The forearm of a desktop robot arm is a pair of side plates, and this is the left one, seen from the front, 2,000 a year. From the elbow axis as datum, it turns on a flanged bearing 8 mm outside and 3 mm wide (flange 9.2 × 0.6 mm) and holds a fixed 4 mm wrist axle 147 mm ahead; two round spacers, 35 and 103 mm ahead and 4 mm up, and two cross bars, 16.5 and 74.5 mm ahead and 55 mm up, all threaded M2.5, keep it 22 mm from its partner. A plastic cover slips over the upper part with only 0.2 mm to spare, the rear arm's plate runs 3 mm outside it, and at worst the pair carries 8 N downwards and 23 N lengthwise at the wrist.

What counts here is the distance between elbow and wrist, since it must agree with the partner's. So the outline is laser-cut from 3 mm 6061-T6, and all holes are then machined from the outer face in one set-up.

Three millimetres equals the bearing's width. A step takes its flange, so it lies flush with the outer face. The wrist hole is reamed to 4 mm for the axle.

The cross bars' screws are countersunk because the cover's wall slides over them. The spacers' screws lie below the cover and may have button heads, 1.4 mm high in the 3 mm gap to the rear arm.

A window 89 × 18 mm takes out about 13 g. The strips left above and below it see only about 1 MPa from the 8 N at the wrist. The plate also has a tail that runs back past the elbow.

The model, in FreeCAD:

```python
"""Fore plate left."""

import math
import FreeCAD as App
import Part
from FreeCAD import Vector

FORE_LENGTH = 147
CRANK_LENGTH = 43  # crank and forearm tail
CLEAR = {2.5: 2.9, 3: 3.4}
SINK = {2.5: 5.6, 3: 6.72}  # ISO 10642 heads
LEAD_IN = 0.3
SNUG = 0.01  # off the seat of a small bearing, N7
PIVOT_BEARING = (4, 8, 3, 9.2, 0.6)  # MF84ZZ: bore, outside, width, flange, its thickness
PLATE = 3
PLATE_TOP = 59.5  # under the covers
FORE_TAIL = 49
FORE_OUTLINE = [(14, 0), (140, 0), (150, 8), (157.2, 13), (138, 47, 1.5), (100.5, 49, 2), (96, PLATE_TOP, 3), (8, PLATE_TOP, 3), (0, 43), (0, -7)]
FORE_WINDOW = [(23, 15, 4), (112, 15, 4), (112, 33, 6), (23, 33, 6)]
FORE_LOBE = (144.5, 5.5, 15)
FORE_SPACERS = [(35, 4), (103, 4)]
BAR = 6
BAR_UNDER = 52
FORE_BARS = [(21, -3), (79, -3)]
BAR_SCREW = -4.5  # the plate screws, from the cover screw


def polar(radius, degrees):
    angle = math.radians(degrees)
    return Vector(radius * math.cos(angle), radius * math.sin(angle), 0)


def extruded(edges):
    return Part.Face(Part.Wire(edges)).extrude(Vector(0, 0, PLATE))


def contour(corners):
    """A polygon; a corner with a third number is rounded to that radius."""
    points = [Vector(c[0], c[1], 0) for c in corners]
    arcs, ends = [], []
    for k, corner in enumerate(corners):
        p = points[k]
        if len(corner) == 2:
            arcs.append(None)
            ends.append((p, p))
            continue
        radius = corner[2]
        back = (points[k - 1] - p).normalize()
        ahead = (points[(k + 1) % len(points)] - p).normalize()
        half = back.getAngle(ahead) / 2
        start = p + back * (radius / math.tan(half))
        end = p + ahead * (radius / math.tan(half))
        middle = p + (back + ahead).normalize() * (radius / math.sin(half) - radius)
        arcs.append(Part.Arc(start, middle, end).toShape())
        ends.append((start, end))
    edges = []
    for k, arc in enumerate(arcs):
        if arc:
            edges.append(arc)
        edges.append(Part.LineSegment(ends[k][1], ends[(k + 1) % len(ends)][0]).toShape())
    return extruded(edges)


def lever(*eyes):
    """The outline drawn tight round circles (x, y, radius), given anticlockwise."""
    turns = [math.degrees(math.atan2(b[1] - a[1], b[0] - a[0]) - math.acos((a[2] - b[2]) / math.dist(a[:2], b[:2]))) for a, b in zip(eyes, eyes[1:] + eyes[:1])]
    rim = lambda eye, turn: Vector(eye[0], eye[1], 0) + polar(eye[2], turn)
    edges = []
    for k, eye in enumerate(eyes):
        sweep = (turns[k] - turns[k - 1]) % 360
        edges.append(Part.Arc(rim(eye, turns[k - 1]), rim(eye, turns[k] - sweep / 2), rim(eye, turns[k])).toShape())
        edges.append(Part.LineSegment(rim(eye, turns[k]), rim(eyes[(k + 1) % len(eyes)], turns[k])).toShape())
    return extruded(edges)


def drill(piece, d, at, sink=0, step=()):
    """Cuts equal holes through the plate: a countersink's diameter, a counterbore's diameter and depth."""
    for x, y in at:
        piece = piece.cut(Part.makeCylinder(d / 2, PLATE, Vector(x, y, 0)))
        if step:
            piece = piece.cut(Part.makeCylinder(step[0] / 2, step[1], Vector(x, y, PLATE - step[1])))
        if sink:
            piece = piece.cut(Part.makeCone(0, sink / 2, sink / 2, Vector(x, y, PLATE - sink / 2)))
    return piece


def sunk(piece, size, at):
    return drill(piece, CLEAR[size], at, sink=SINK[size])


def reamed(piece, d, at):
    return drill(piece, d, at, sink=d + 2 * LEAD_IN)


def seat(piece, bearing, at):
    """Press seat of a flanged bearing, whose flange lies flush."""
    return drill(piece, bearing[1] - SNUG, at, sink=bearing[3] + 0.2 + 2 * LEAD_IN, step=(round(bearing[3] + 0.2, 1), bearing[4]))


plate = contour(FORE_OUTLINE)
plate = plate.fuse(lever((FORE_LOBE[0] - 14, 8, 8), FORE_LOBE))
plate = plate.fuse(lever((-CRANK_LENGTH, 0, FORE_TAIL - CRANK_LENGTH), (0, 0, 8), (3, 38, 9), (-13, 14, 30)))  # the tail
plate = plate.removeSplitter()
plate = plate.cut(contour(FORE_WINDOW))

plate = seat(plate, PIVOT_BEARING, [(0, 0)])  # elbow bearing
plate = reamed(plate, PIVOT_BEARING[0], [(FORE_LENGTH, 0)])  # wrist axle
plate = drill(plate, CLEAR[2.5], FORE_SPACERS)  # spacer screws
plate = sunk(plate, 2.5, [(s + BAR_SCREW, BAR_UNDER + BAR / 2) for s, _ in FORE_BARS])  # bar screws

result = plate
Part.show(result)
```
